Between a robot's shoulder and elbow runs a round arm that also houses the drive which twists it; the shop makes 200 a year. Depths are from that drive's output face. The gear's 74 mm flange seats at 27 mm, with a 56 mm spigot and six M4 screws on a 66 mm circle. Behind it come a 26 mm ball bearing, a bonded stator whose 58 mm core runs from 38 to 49 mm, with 54 mm windings 1.5 mm beyond it at each end, and a brake and circuit board up to 73 mm across. Between stator and brake a 73.5 mm end plate, centred in the bore that takes the stator, seats at 53 mm; three M3 screws on a 66 mm circle hold it and the brake. The elbow's housing meets the arm at 140 mm, with a 75 mm spigot 14 mm long and six radial M3 threads 7 mm from its shoulder. A ring with twelve radial M3 threads at 7.3 mm closes the mouth. Covers nearby pass 42 mm from the axis, and the link ahead turns 2 mm behind the output face. The elbow loads the arm with up to 70 N m.

Everything inside is round and must run true, so the arm is turned from 6061-T6 bar, then drilled, tapped and painted. It serves as the drive's housing itself, which saves a second tube.

The outside is 80 mm, 2 mm clear of the covers, and the body runs from 3 to 140 mm depth. An inner wall carries the gear's seat and threads on its front and the ball bearing in its middle. Behind it the bore steps up to 58 mm for the stator and 74 mm for brake and board, so these go in from the rear.

The elbow's spigot fits a 75 mm H7 socket, 15 mm deep. The wall is thinnest there, at 2.5 mm, and 70 N m gives about 6 MPa before the screw holes are counted. Radial countersunk screws, six at the elbow and twelve at the mouth, keep the skin smooth.

The part in build123d (millimetres):

```python
"""Upper arm."""

from dataclasses import dataclass
from functools import cache
from build123d import *

UPPER_ARM = 260
SNUG = 0.01
PRESS = 0.02
BOND = 0.05
LEAD_IN = 0.5
PITCH = {3: 0.5, 4: 0.7, 5: 0.8, 6: 1, 8: 1.25, 10: 1.5}
CLEARANCE = {3: 3.4, 4: 4.5, 5: 5.5, 6: 6.6, 8: 9, 10: 11}
SUNK_HEAD = 2.24  # ISO 10642, times the thread


@dataclass(frozen=True)
class Size:
    """One size of joint. Its output face is z = 0, and depths run back from there."""
    n: int  # size of the strain wave gear
    ratio: int
    gear: float  # diameter of its flange
    bolts: float  # circle of the screws that hold it
    bolt: tuple  # thread, length, count
    race: float  # outside of the crossed-roller bearing
    hub: float  # its inner ring, which pilots the next link
    out: float  # circle of the output screws
    out_bolt: tuple  # thread, count
    nose: float  # depth to the flange
    flange: float
    spline: float
    pilot: float
    stator: tuple  # outside, bore, length
    bearing: tuple  # name, bore, outside, width
    tube: tuple  # cable tube: outside, bore
    room: float  # bore behind the motor
    brake: tuple  # length, N m, thread and length of its screws
    board: tuple  # name, diameter, circle of its posts, bore
    torque: tuple  # rated and peak at the output, N m
    watts: int
    grams: tuple  # gear, motor, brake
    rear_bolts: float  # circle of the screws that hold end plate and brake
    tilt: int  # lasting tilting moment that the output bearing is bought for, N m
    coil: int  # watts of the brake's coil at 24 V
    shares: "Size" = None  # the size whose motor, shaft, brake, encoders and cable tube it takes

    core = property(lambda s: s.shares or s)
    seat = property(lambda s: s.nose + s.flange + s.spline)  # where the gear sits on the housing
    washer = property(lambda s: s.seat + 3.5)  # floor of the front bearing's seat
    front_bearing = property(lambda s: s.washer + WASHER_ROOM)
    motor = property(lambda s: s.front_bearing + s.bearing[3])
    wall = property(lambda s: s.motor - 0.5)  # rear face of the wall round that seat
    motor_end = property(lambda s: s.motor + s.stator[2])
    shoulder = property(lambda s: s.motor_end + 2.5)  # where the end plate sits, and the rear bearing in it
    plate_end = property(lambda s: s.shoulder + s.bearing[3])
    brake_end = property(lambda s: s.plate_end + s.brake[0])
    board_face = property(lambda s: s.brake_end + POST)
    board_back = property(lambda s: s.board_face + BOARD_T)
    mesh = property(lambda s: round(s.n * 2.54))  # pitch diameter of the teeth
    drive_end = property(lambda s: s.bearing[1] - 1)  # shaft under wave generator and brake hub
    journal = property(lambda s: s.bearing[1] + SNUG)
    rotor_seat = property(lambda s: s.bearing[1] + 3)
    tube_head = property(lambda s: s.tube[0] + 1 + PRESS + SNUG)
    shaft_bore = property(lambda s: s.tube[0] + 0.5)
    bush_seat = property(lambda s: s.tube[0] + 1)
    lead_r = property(lambda s: min(s.stator[0] / 2 - 3, s.board[1] / 2 - 3))  # where the motor's leads leave
    stator_seat = property(lambda s: s.stator[0] + BOND)
    inner_abutment = property(lambda s: s.bearing[1] + 2.5)  # shoulders touch one ring of a bearing only
    outer_abutment = property(lambda s: s.bearing[2] - 3)
    disc = property(lambda s: s.bearing[2] + 10)  # of the brake


FRONT, RECESS = 3, 2  # a housing begins behind the output face; a link's recess takes the hub
WINDING = 1.5
POST = 8
BOARD_T = 1.6
WASHER_ROOM = 1
TAP_LEAD = 2  # thread past a screw's end
REAR_SCREWS = 30  # angle of the first of three
SMALL_BOARD = ("Arm driver board", 62, 54, 9)
SIZE_17 = Size(17, 120, 74, 66, (4, 20, 6), 58, 48, 39, (4, 6), 14, 4, 9, 56, (58, 36, 14), ("6803", 17, 26, 5), (12, 9.5), 74, (10, 0.6, 3, 20), SMALL_BOARD, (46, 70), 150, (490, 160, 160), 66, 64, 6)
SIZE_20 = Size(20, 120, 84, 76, (4, 20, 6), 68, 57, 46, (5, 6), 16, 5, 9, 64, (69, 43, 15), ("6804", 20, 32, 7), (14, 11.5), 84, (11, 1, 3, 25), SMALL_BOARD, (64, 113), 250, (700, 240, 240), 76, 91, 8)


@dataclass(frozen=True)
class Tee:
    """A cast housing: a barrel round a joint, with a branch along +y that takes the link before it."""
    size: Size
    barrel: float
    rear: float  # depth of its rear face
    centre: float  # depth of the branch's axis
    branch: tuple  # diameter at the barrel's axis and at the shoulder
    neck: float  # length to the shoulder
    tip: float  # length to the spigot's end; the same as neck on a socket
    fit: float  # diameter of spigot or socket
    bore: float
    floor: float
    screw: tuple  # thread, length, count, distance from the barrel's axis
    port: tuple  # cable way: diameter, depth of its axis


SHOULDER_TEE = Tee(SIZE_20, 94, 90, 44, (80, 80), 73, 73, 72, 72, 50, (4, 10, 6, 58), (20, 69))
ELBOW_TEE = Tee(SIZE_17, 86, 85, 44, (80, 80), 50, 64, 75, 63, 45, (3, 8, 6, 57), (20, 65))


@dataclass(frozen=True)
class Yoke:
    """An angle piece on a joint's output: a plate, and a foot at -y that carries the next joint."""
    hub: float
    out: float
    out_bolt: tuple
    radius: float  # of the plate's round end
    top: float  # the plate's outer face
    waist: float  # its width at the foot
    centre: float  # depth of the next link's axis
    foot: float  # diameter
    near: float
    far: float
    root: float = 0  # radius between plate and foot
    groove: float = 0  # depth of the wires' groove in the foot, where the barrel passes close to it

    way = property(lambda k: max(k.out - 16, 12))  # the cable's hole in the plate


SHOULDER_YOKE = Yoke(SIZE_20.hub, SIZE_20.out, SIZE_20.out_bolt, 42, 12, 60, SHOULDER_TEE.centre, 80, 60, 72, 2)
TWIST_DROP = SHOULDER_YOKE.far - RECESS  # shoulder to the output face of the arm's twist joint
ARM_D = 80
DUST_SCREWS = (12, 7.3)
FLIP = Rot(180, 0, 0)


def circle_of(d, count, z=0.0, first=0.0):
    return [Rot(0, 0, first + 360 * k / count) * Pos(d / 2, 0, z) for k in range(count)]


def spokes(d, count, z, first=0.0):
    """Places round a cylinder that look outward."""
    return [place * Rot(0, 90, 0) for place in circle_of(d, count, z, first)]


def flipped(places):
    return [place * FLIP for place in places]


def outline(points, plane=Plane.XY):
    with BuildSketch(plane) as sketch:
        Polygon(*points, align=None)
    return sketch.sketch


def half_section(*points):
    """The sketch of a turned piece, from (diameter, z) or (diameter, z, chamfer)."""
    spot = [Vector(p[0] / 2, p[1]) for p in points]
    rim = []
    for k, p in enumerate(points):
        beside = (spot[k - 1], spot[(k + 1) % len(spot)])
        rim += [spot[k] + (other - spot[k]).normalized() * p[2] for other in beside] if len(p) > 2 else [spot[k]]
    return outline([(p.X, p.Y) for p in rim], Plane.XZ)


def holes(places, *steps):
    """Cuts a stepped hole along -z of each place; steps are (diameter, depth) from the mouth inward."""
    rim = [(0, 0, -steps[0][1]), *((d / 2, 0, -depth) for d, depth in steps), (0, 0, -steps[-1][1])]
    tool = Solid.revolve(Face(Wire.make_polygon(rim)), 360, Axis.Z)
    with Locations(*places):
        add(tool, mode=Mode.SUBTRACT)


def tap(places, m, depth):
    """A blind thread, drilled three pitches deeper."""
    core = m - PITCH[m]
    holes(places, (m, 0), (m, depth), (core, depth), (core, depth + 3 * PITCH[m]))


def countersink(places, m, depth, above=0.5):
    head = SUNK_HEAD * m
    holes(places, (head + 2 * above, -above), (CLEARANCE[m], (head - CLEARANCE[m]) / 2), (CLEARANCE[m], depth))


def seat(places, d, depth):
    """A bored recess with its lead-in."""
    holes(places, (d + 2 * LEAD_IN, 0), (d, LEAD_IN), (d, depth))


def gear_screws(s, z):
    return circle_of(s.bolts, s.bolt[2], z)


def rear_screws(s, z):
    return flipped(circle_of(s.rear_bolts, 3, z, REAR_SCREWS))


def joint_room(s, rear):
    """Cuts all that a housing has for its joint, from the front to the depth of its rear face."""
    outside, cavity = s.bearing[2], -s.wall
    revolve(half_section((0, 0), (s.gear + 1.5, 0), (s.gear + 1.5, -FRONT), (s.gear + 0.5, -FRONT - LEAD_IN), (s.gear + 0.5, -s.seat), (s.pilot, -s.seat, LEAD_IN), (s.pilot, -s.seat - 2.5),
                         (s.outer_abutment, -s.seat - 2.5), (s.outer_abutment, -s.washer), (outside, -s.washer), (outside, cavity, LEAD_IN), (s.stator[0] - 3, cavity),
                         (s.stator[0] - 3, -s.motor - WINDING), (s.stator_seat, -s.motor - WINDING), (s.stator_seat, -s.shoulder, LEAD_IN), (s.room, -s.shoulder), (s.room, -rear), (0, -rear)), Axis.Z, mode=Mode.SUBTRACT)
    tap(gear_screws(s, -s.seat), s.bolt[0], s.bolt[1] - s.flange - s.spline + TAP_LEAD)
    tap(rear_screws(s, -s.shoulder), s.brake[2], s.brake[3] - s.brake[0] - s.bearing[3] + TAP_LEAD)


def limb_screws(t, d, rear):
    """Round a limb's far end, into the spigot of the next housing."""
    count = t.screw[2]
    return spokes(d - 0.4, count, t.screw[3] - t.neck - rear, 90 + 180 / count)


UPPER_ARM_REAR = UPPER_ARM - TWIST_DROP - ELBOW_TEE.neck


@cache
def make_limb_housing(s, t, front_d, rear_d, rear):
    """Upper arm or forearm: the tube is the housing of its twist joint."""
    socket = t.tip - t.neck + 1
    with BuildPart() as tube:
        taper = [(rear_d, socket - rear)] if front_d != rear_d else []
        revolve(half_section((0, -FRONT), (front_d, -FRONT, LEAD_IN), *taper, (rear_d, -rear, LEAD_IN), (0, -rear)), Axis.Z)
        joint_room(s, rear)
        seat([Pos(0, 0, -rear) * FLIP], t.fit, socket)
        countersink(limb_screws(t, rear_d, rear), t.screw[0], 4)
    return tube.part


def dust_screws(d):
    count, depth = DUST_SCREWS
    return spokes(d, count, -depth, 180 / count)


@cache
def make_upper_arm():
    with BuildPart() as tube:
        add(make_limb_housing(SIZE_17, ELBOW_TEE, ARM_D, ARM_D, UPPER_ARM_REAR))
        countersink(dust_screws(ARM_D - 0.4), 3, 4)
    return tube.part


result = make_upper_arm()
```
